- Holds a bought throttle control on the outside of a mower's side rail.
- Rail: 30 mm square tube, horizontal, corners rounded to 3 mm. Heights below count from its centre line.
- Control: flat back, 52 mm wide, from 10 above to 46 below. Its pivot is 14 below, and two M5 screws sit 32 apart, 38 below. The screws reach 6 mm past the control's back.
- The control must stand clear outside the rail's face.
- A hand pushes the knob with up to 100 N, 68 mm above the pivot, along the rail.
- Engine vibration and weather. One per machine, 600 a year.

The control's screws lie 23 mm below the rail's underside, so something has to hang down from the rail and offer two threads. A flat plate is enough: 74 × 60 × 6 mm in S235, laser-cut, with 6 mm corners.

It overlaps the rail by 25 mm and is welded there. Its upper edge stops 5 mm short of the rail's top, which leaves a ledge for the weld. The plate supports the control's flat back over its full height.

A 100 N push acts 92 mm above the screws, so each takes about 100 × 92 / 32 = 290 N, which is little for M5. The 6 mm thickness gives seven turns of thread and ends level with the screw tips. The holes are tapped, so nobody has to hold nuts behind the plate.

The model, in CadQuery:

```python
"""Lever bracket. x runs forward along the rail, y up from the ground; the rail's centre line is at y = 380.
The control sits on the face at z = 0, and the face at z = 6 lies against the rail."""

import cadquery as cq

HALF_W = 270
BRACKET_T, BRACKET_Y, BRACKET_Z = 6, (-132, -58), (330, 390)
THROTTLE_AT = (-HALF_W - BRACKET_T, -84, 366)
THROTTLE_SCREWS = [(-16, -24), (16, -24)]

holes = (
    cq.Workplane("XY")
    .pushPoints([(THROTTLE_AT[1] + y, THROTTLE_AT[2] + z) for y, z in THROTTLE_SCREWS])
    .circle(5 / 2)
    .extrude(BRACKET_T)
)

bracket = (
    cq.Workplane("XY", origin=(sum(BRACKET_Y) / 2, sum(BRACKET_Z) / 2, 0))
    .box(BRACKET_Y[1] - BRACKET_Y[0], BRACKET_Z[1] - BRACKET_Z[0], BRACKET_T, centered=(True, True, False))
    .edges("|Z")
    .fillet(6)
    .cut(holes)
)

result = bracket
```
